A layer gripper closes on bottles with bars, each pulled by an air cylinder and kept straight by two guide rods. This part holds cylinder and rods under the gripper's frame. The datum is the cylinder's axis at its front face.

- Cylinder: collar 35 mm, four M6 threads on a 38 mm square, screwed from the front.
- Guide bushes: 25 mm outside, 60 mm long, 200 mm to each side.
- Frame: two rails 40 mm wide, 260 mm to each side, running forward. Their undersides are 30 mm above the axis. They may be drilled and bolted through.
- The closed bar stands 30 mm in front of the datum, with its top edge 18 mm above the axis.
- Pull: 633 N, which the layer takes 112 mm below the axis.
- Light weight; splash water. 6,000 a year.

The pull acts 142 mm below the rails and tips the part with 633 × 0.142 = 90 N·m. A plain plate would stand on a narrow edge, so the section is an angle with a foot under the rails.

At 6,000 a year an extruded 6061-T6 section pays. It is sawn to 560 mm, flush with the rails' outer sides, then bored and tapped.

- The upright leg is 60 mm high and 20 mm thick. The M6 heads in front of it clear the closed bar by 4 mm.
- The foot is 82 mm long. Its M8 threads lie 60 mm apart along each rail, so a screw takes 90 / 0.06 / 2 = 750 N.
- Only 12 mm remain between bar and rails; the foot is 10 mm thick.
- A 64 mm round cutter opens the foot over the cylinder, so that a key reaches the upper screws.

The part in build123d (millimetres):

```python
"""Guide plate."""

import math
from collections import namedtuple
from types import SimpleNamespace as Sizes
from build123d import *

INNER = 260
GUIDE_PLATE = (560, 60, 20)
GUIDES_APART = 400
GUIDE_BUSH = (25, 60)
GUIDE_FOOT, GUIDE_SCREWS = (82, 10), (10, 70)  # the plate is an angle whose foot lies under two rails
CYLINDER = Sizes(bore=40, side=54, body=105, cap=33, screws=38, collar=35, nose=21, rod=16, out=30, thread=(12, 1.25, 24), port=13.16)  # ISO 15552; body is without the stroke


def outline(corners):
    """A flat face through corners (x, y) or (x, y, radius)."""
    area = sum(a[0] * b[1] - b[0] * a[1] for a, b in zip(corners, [*corners[1:], corners[0]]))
    with BuildSketch() as sketch:
        Polygon(*[c[:2] for c in (corners if area > 0 else corners[::-1])], align=None)
        for x, y, radius in (c for c in corners if len(c) == 3):
            fillet(sketch.vertices().sort_by_distance((x, y, 0))[0], radius)
    return sketch.sketch


def turned(profile, at=Location()):
    """A body of revolution through (radius, z) or (radius, z, corner radius), about the z axis of at."""
    with BuildPart() as body:
        revolve(Plane.XZ * outline(profile), Axis.Z)
    return body.part.moved(at)


def slab(corners, z0, z1, taper=0, at=Location()):
    """An outline drawn from z0 to z1, narrowing by taper on its way."""
    with BuildPart() as body:
        extrude(Pos(0, 0, z0) * outline(corners), z1 - z0, taper=taper)
    return body.part.moved(at)


def rounded(body, end, radius):
    """Rounds the edges of its lower (0) or upper (-1) end."""
    return body.fillet(radius, body.edges().group_by(Axis.Z)[end])


def oblong(x0, x1, y0, y1, radius=0):
    return [(x, y, radius) if radius else (x, y) for x, y in ((x0, y0), (x1, y0), (x1, y1), (x0, y1))]


Seat = namedtuple("Seat", "places d height hollow fit", defaults=(0, 0))  # a round floor, cleared to height; hollow: open as cast; fit: depth of an H7 wall
Drilling = namedtuple("Drilling", "places d depth thread pitch length reamed", defaults=(0, 0, 0, False))
Flat = namedtuple("Flat", "places d wide long height root", defaults=(0,))  # an oblong floor, cleared to height; d: the cutter, which rounds its corners and its root
Slot = namedtuple("Slot", "places d long depth")  # round-ended, along x
COARSE = {3: 0.5, 4: 0.7, 5: 0.8, 6: 1, 8: 1.25, 10: 1.5, 12: 1.75, 16: 2, 20: 2.5}
CLEARANCE = {3: 3.4, 4: 4.5, 5: 5.5, 6: 6.6, 8: 9, 10: 11, 12: 13.5, 16: 17.5, 24: 25}
FLIP = Rot(180, 0, 0)
LEAD_IN = 0.8


def spots(points, z=0, down=False, at=Location()):
    return [at * Pos(x, y, z) * (FLIP if down else Location()) for x, y in points]


def frame(origin, z, x=None):
    return Plane(origin=origin, x_dir=x, z_dir=z).location


def grid(wide, high):
    return [(x * wide / 2, y * high / 2) for x in (-1, 1) for y in (-1, 1)]


def tapped(places, size, length, pitch=None):
    pitch = pitch or COARSE[size]
    return Drilling(places, round((size - pitch) * 20) / 20, length + 3 * pitch, size, pitch, length)


def cutter(feature):
    r = feature.d / 2
    if isinstance(feature, Slot):
        with BuildPart() as room:
            with BuildSketch(Plane.XY.offset(-feature.depth)):
                SlotOverall(feature.long, feature.d)
            extrude(amount=feature.depth + 2)
        return room.part
    if isinstance(feature, Seat):
        mouth = [(r, feature.fit - LEAD_IN), (r + LEAD_IN, feature.fit), (r + LEAD_IN, feature.height)] if feature.fit else [(r, feature.height)]
        return turned([(0, 0), (r, 0), *mouth, (0, feature.height)])
    if isinstance(feature, Flat):
        room = slab(oblong(-feature.wide / 2, feature.wide / 2, -feature.long / 2, feature.long / 2, r), 0, feature.height)
        return rounded(room, 0, feature.root) if feature.root else room
    mouth = [(r, -feature.length), (feature.thread / 2, -feature.length), (feature.thread / 2, 2)] if feature.thread else [(r, 2)]
    return turned([(0, -feature.depth - r / math.tan(math.radians(59))), (r, -feature.depth), *mouth, (0, 2)])


def machine(features):
    """Cuts seats and holes out of the part that is being built."""
    if features:
        add([tool.moved(place) for feature, tool in zip(features, map(cutter, features)) for place in feature.places], mode=Mode.SUBTRACT)


GUIDES = [(side * GUIDES_APART / 2, 0) for side in (-1, 1)]
CYLINDER_SCREWS = grid(CYLINDER.screws, CYLINDER.screws)
GUIDE_TOP = GUIDE_PLATE[1] / 2
GUIDE_SECTION = [(-GUIDE_TOP, 0), (GUIDE_TOP, 0), (GUIDE_TOP, GUIDE_FOOT[0]), (GUIDE_TOP - GUIDE_FOOT[1], GUIDE_FOOT[0]), (GUIDE_TOP - GUIDE_FOOT[1], GUIDE_PLATE[2]), (-GUIDE_TOP, GUIDE_PLATE[2])]
GUIDE_FEATURES = [Seat([Pos(0, GUIDE_TOP - GUIDE_FOOT[1] / 2, GUIDE_PLATE[2])], 64, GUIDE_FOOT[0] - GUIDE_PLATE[2] + 1),  # room for the key at the cylinder's upper screws
                  Seat([Pos(0, 0, GUIDE_PLATE[2] + 1) * FLIP], CYLINDER.collar + 0.1, GUIDE_PLATE[2] + 2), Seat(spots(GUIDES, GUIDE_PLATE[2] + 1, True), GUIDE_BUSH[0], GUIDE_PLATE[2] + 2, 0, GUIDE_PLATE[2] + 1),
                  Drilling(spots(CYLINDER_SCREWS, 0, True), CLEARANCE[6], GUIDE_PLATE[2] + 1),
                  tapped([frame((side * INNER, GUIDE_TOP, z), (0, 1, 0)) for side in (-1, 1) for z in GUIDE_SCREWS], 8, 16)]

with BuildPart() as plate:
    extrude(Plane.YZ * outline(GUIDE_SECTION), GUIDE_PLATE[0] / 2, both=True)
    machine(GUIDE_FEATURES)

result = plate.part
```
